- Front wall of a robot's hollow lower arm. It joins two side plates into a box that resists twisting.
- Datum: the shoulder axis and the arm's centreline. The elbow axis is 1,100 mm along it.
- Side plates: 25 mm thick, inner faces 206 mm apart. Their front edges lie 150 mm ahead of the centreline at the shoulder and 105 mm at the elbow.
- The box's rear wall lies about 54 mm behind the centreline, from 440 to 875 mm.
- With the elbow shut, the forearm's root dips between the side plates. At 935 mm it comes to 84 mm from the centreline. Keep 120 mm away from the elbow axis.
- Twist: 2,700 N m, reversing with every swing.
- Painted, indoors. 60 needed a year.

A wall that followed the side plates' front edges would be about 112 mm ahead of the centreline at 935 mm, and the forearm would hit it. Bending it there would cost a press operation and a worse fit. I use one flat strip and lean it by 7.5°: it starts 146 mm ahead of the centreline at the shoulder and ends 19 mm ahead, 967 mm up the arm. Its end stays 135 mm from the elbow axis.

The box is shallowest near 870 mm, about 231 × 81 mm between wall middles. The twist gives a shear flow of 2,700,000 / (2 × 231 × 81) = 72 N/mm, or 9 MPa in 8 mm plate. That is modest, as it should be beside long welds under reversing load.

The strip is a plain 975 × 206 mm rectangle, cut from S355, which welds well, with its edges broken by 0.5 mm.

The model, in CadQuery:

```python
"""Lower arm front web, drawn flat: X runs up the strip from its shoulder end, y = 0 is the middle of its width, z = 0 its front face.

In the arm this origin lies 146 mm ahead of the shoulder axis, and the strip leans back by 7.5 degrees toward the centreline."""

import cadquery as cq

EDGE_BREAK = 0.5  # on the cut edges of the large plates, for hands and paint; small pieces are tumbled
ARM_INSIDE = 103
ARM_WEB = 8
FRONT_WEB_LENGTH = 975

web = (
    cq.Workplane("XY")
    .box(FRONT_WEB_LENGTH, 2 * ARM_INSIDE, ARM_WEB, centered=(False, True, False))
    .faces("<Z or >Z")
    .edges()
    .chamfer(EDGE_BREAK)
)

result = web
```
